Closes a small gearbox in a toy robot's foot. Datum: wheel axle, at the case's rim; x towards the motor, z outward, in mm.

- Rim: a band round circles of radius 10.9 at the axle and 3.17 at the screws. Three 2.3 x 7 screws at (-12.6, 0) and (32.45, ±5.8).
- Axle: 2 mm, ends at z = 2.0 with a 0.2 mm chamfer, turns at 160 rpm with up to 5 N across it. A wheel is later pressed on its far end, so it must be backed up from this side.
- Fixed 2 mm gear pins at x = 11.3 (end z = 2.0) and x = 21.6 (end z = 1.5).
- Gear tops: z = -0.6 at the axle, -0.2 at 11.3, -3.3 at 21.6. Each may float a little.
- The boot's shell has two 5.1 mm sockets, 3.8 deep, mouths at z = 1.55, over x = 0 and 21.6; they locate the gearbox.
- Greased; 200,000 a year.

One flat plate has to carry three shafts and also locate the gearbox, so I grow pegs from both its faces. The plate is 1.5 mm thick, in ABS, moulded, and lies flush with the case's rim: draft takes 0.13 mm off the case's outline by there, and I take 0.14 mm off the plate's.

Outside stand three pegs, 5 mm across and 2.4 mm high. Two fit the boot's sockets. All three give the shafts depth that the plate alone lacks.

The two gear pins end in blind bores of 2.04 mm with 0.4 mm to spare, so they can't creep out. The axle's bore is 2.1 mm and open right through. An anvil can then hold the axle while the wheel is pressed on. The bore's lead-in and the axle's chamfer take 0.2 mm each, and the 2.0 mm of bearing left sees 5/(2 x 2.0) = 1.25 MPa, which greased ABS can stand.

Inside, a post 3.15 mm long comes down to the low gear at x = 21.6, and a 0.4 mm boss to the one on the axle. Each gear is left 0.15 to 0.2 mm of float.

The model, in FreeCAD:

```python
"""Gear cover. The axle's bore is open, so that an anvil backs the axle when the roller is pressed on.
Here z = 0 is the floor of the case; its rim, the brief's datum, is at z = GEAR_ROOM = 9.5.
"""

import math
import FreeCAD as App
import Part
from FreeCAD import Vector

UP = Vector(0, 0, 1)
DOWN = Vector(0, 0, -1)
DRAFT = 0.7
SCREW_HOLE_D = 2.6
MODULE = 0.5
SHIFT = 0.35
CENTRE_PLAY = 0.05
PINION_TEETH, FIRST_TEETH, SECOND_TEETH, OUTPUT_TEETH = 8, (28, 9), (32, 9), 36
FACE_WIDTH, GEAR_GAP = 2.5, 0.4
SECOND_AT = MODULE * (OUTPUT_TEETH + SECOND_TEETH[1]) / 2 + CENTRE_PLAY
FIRST_AT = SECOND_AT + MODULE * (SECOND_TEETH[0] + FIRST_TEETH[1]) / 2 + CENTRE_PLAY
MOTOR_AT = FIRST_AT + MODULE * (FIRST_TEETH[0] + PINION_TEETH) / 2 + CENTRE_PLAY
GEAR_PLANES = [0.6 + k * (FACE_WIDTH + GEAR_GAP) for k in range(3)]
GEAR_ROOM = 9.5
CASE_WALL = 1.5
CASE_SIDE = 1.2
CASE_SCREWS = ((-12.6, 0), (MOTOR_AT + 1.8, 5.8), (MOTOR_AT + 1.8, -5.8))
CASE_PEG_D, CASE_PEG = 5, 2.4
END_PLAY = 0.4
SHAFT_D = 2
SHAFT_BORE = 2.1
GEAR_PIN_LENGTH = 12


def tan(degrees):
    return math.tan(math.radians(degrees))


def grown(circles, by):
    return [(u, v, r + by) for u, v, r in circles]


def band(level, circles):
    """The closed line that a band takes round the circles, counter-clockwise."""
    normals = []
    for (u0, v0, r0), (u1, v1, r1) in zip(circles, [*circles[1:], circles[0]]):
        normals.append(math.atan2(v1 - v0, u1 - u0) - math.acos((r0 - r1) / math.hypot(u1 - u0, v1 - v0)))
    on = lambda c, a: Vector(c[0] + c[2] * math.cos(a), c[1] + c[2] * math.sin(a), level)
    edges = []
    for k, circle in enumerate(circles):
        start, end = normals[k - 1], normals[k]
        sweep = (end - start) % math.tau
        edges.append(Part.Arc(on(circle, start), on(circle, start + sweep / 2), on(circle, end)).toShape())
        edges.append(Part.LineSegment(on(circle, end), on(circles[(k + 1) % len(circles)], end)).toShape())
    return Part.Wire(edges)


def turned(at, points):
    """A half section (radius, height), revolved about the vertical through a point."""
    outline = Part.makePolygon([at + Vector(r, 0, h) for r, h in [*points, points[0]]])
    return Part.Face(outline).revolve(at, UP, 360)


def bore(at, d, depth, lead=0.3):
    """A hole with a lead-in."""
    return turned(at, [(0, -0.5), (d / 2 + lead, -0.5), (d / 2 + lead, 0), (d / 2, lead), (d / 2, depth), (0, depth)])


def case_outline():
    wheel = (0, 0, MODULE * (OUTPUT_TEETH / 2 + 1 - SHIFT) + GEAR_GAP + CASE_SIDE + 0.1)
    rear, left, right = ((u, v, 3.3) for u, v in CASE_SCREWS)
    return [rear, wheel, right, left, wheel]


GEAR_PINS = ((FIRST_AT, -1), (SECOND_AT, -0.5))

first_top = GEAR_PLANES[0] + 2 * FACE_WIDTH + GEAR_GAP + 0.35
cover = Part.Face(band(GEAR_ROOM, grown(case_outline(), -0.14))).extrude(UP * CASE_WALL)

pegs = [turned(Vector(u, 0, GEAR_ROOM + CASE_WALL), [(0, -0.5), (CASE_PEG_D / 2, -0.5), (CASE_PEG_D / 2, CASE_PEG - 0.4), (CASE_PEG_D / 2 - 0.4, CASE_PEG), (0, CASE_PEG)])
        for u in (0, FIRST_AT, SECOND_AT)]
length = GEAR_ROOM + 0.5 - first_top
pegs.append(Part.makeCone(4.4 / 2, 4.4 / 2 - length * tan(DRAFT), length, Vector(FIRST_AT, 0, GEAR_ROOM + 0.5), DOWN))
pegs.append(Part.makeCylinder(CASE_PEG_D / 2, GEAR_GAP, Vector(0, 0, GEAR_ROOM), DOWN))
cover = cover.multiFuse(pegs).removeSplitter()

holes = [bore(Vector(0, 0, GEAR_ROOM - GEAR_GAP), SHAFT_BORE, GEAR_GAP + CASE_WALL + CASE_PEG + 0.5, 0.2),
         bore(Vector(SECOND_AT, 0, GEAR_ROOM), SHAFT_D + 0.04, GEAR_PINS[1][1] + GEAR_PIN_LENGTH + END_PLAY - GEAR_ROOM, 0.2),
         bore(Vector(FIRST_AT, 0, first_top), SHAFT_D + 0.04, GEAR_PINS[0][1] + GEAR_PIN_LENGTH + END_PLAY - first_top, 0.2)]
holes += [Part.makeCylinder(SCREW_HOLE_D / 2, 4, Vector(u, v, GEAR_ROOM - 1)) for u, v in CASE_SCREWS]
for hole in holes:
    cover = cover.cut(hole)

result = cover.removeSplitter()
Part.show(result)
```
